One vertical leg of a compressor's intercooler needs more cooling surface. The leg is a copper tube of 18 mm outside diameter with 312 mm of free straight length.

- The part must take about 170 W from the tube, whose wall runs some 70 K hotter than the air around it.
- A fan blows horizontally across the tube, from the guard panel's side.
- Measured from the tube's axis, the guard panel is 19 mm in front, the crankcase 23 mm behind and a bearing cover 29 mm to one side.
- It must grip the tube tightly enough to conduct heat and not rattle at 12 Hz.
- The air is dusty.
- One per machine, 1,000 a year.

The bare tube has only 0.017 m² over 300 mm, so it needs about ten times the surface. I stack 76 fins of 48 × 30 mm at 4 mm spacing, 300 mm long. Both faces together give 76 × 2 × 1,186 mm² = 0.18 m². Shedding 170 W at 70 K then asks 13 W/m²K, plausible in a fan's draught but still to be tested.

The fins lie level, so the air passes straight between them, and the 3.7 mm gaps are slow to clog with dust. The 30 mm depth leaves 4 mm to the guard panel, and the 48 mm width leaves 5 mm to the bearing cover.

They are stamped from 0.3 mm aluminium 3003-H14 strip. Each has a collar round the tube and a flange on both sides that reach the next fin, so they space themselves. Expanding the tube into the collars grips the whole stack.

The model, in CadQuery:

```python
"""Fin pack."""

import math
import cadquery as cq

BIG_TUBE = (18, 1, 36)
PACK_FINS = 76
PACK_FIN_T = 0.3
PACK_PITCH = 4
PACK = ([(-24, -15), (24, -15), (24, 15), (-24, 15)], [(0, 0)])  # outline and tubes


def flanges(outline):
    """A fin's first and last edge along the draught."""
    return [outline[1:3], [outline[0], outline[-1]]]


def make_fin_pack(outline, tubes):  # each fin's two flanges and its collars reach the next
    length = (PACK_FINS - 1) * PACK_PITCH + PACK_FIN_T
    fin = cq.Workplane("XY").polyline(outline).close().extrude(PACK_FIN_T).val()
    fins = [fin.translate(cq.Vector(0, 0, k * PACK_PITCH)) for k in range(PACK_FINS)]
    pack = cq.Workplane(obj=cq.Compound.makeCompound(fins))
    for (x, front), (x, back) in flanges(outline):
        flange = (
            cq.Workplane("XY")
            .center(x - math.copysign(PACK_FIN_T / 2, x), (front + back) / 2)
            .rect(PACK_FIN_T, back - front)
            .extrude(length)
        )
        pack = pack.union(flange)
    collars = cq.Workplane("XY").pushPoints(tubes).circle(BIG_TUBE[0] / 2 + PACK_FIN_T).extrude(length)
    bores = cq.Workplane("XY").pushPoints(tubes).circle(BIG_TUBE[0] / 2).extrude(length)
    return pack.union(collars).cut(bores)


result = make_fin_pack(*PACK)
```
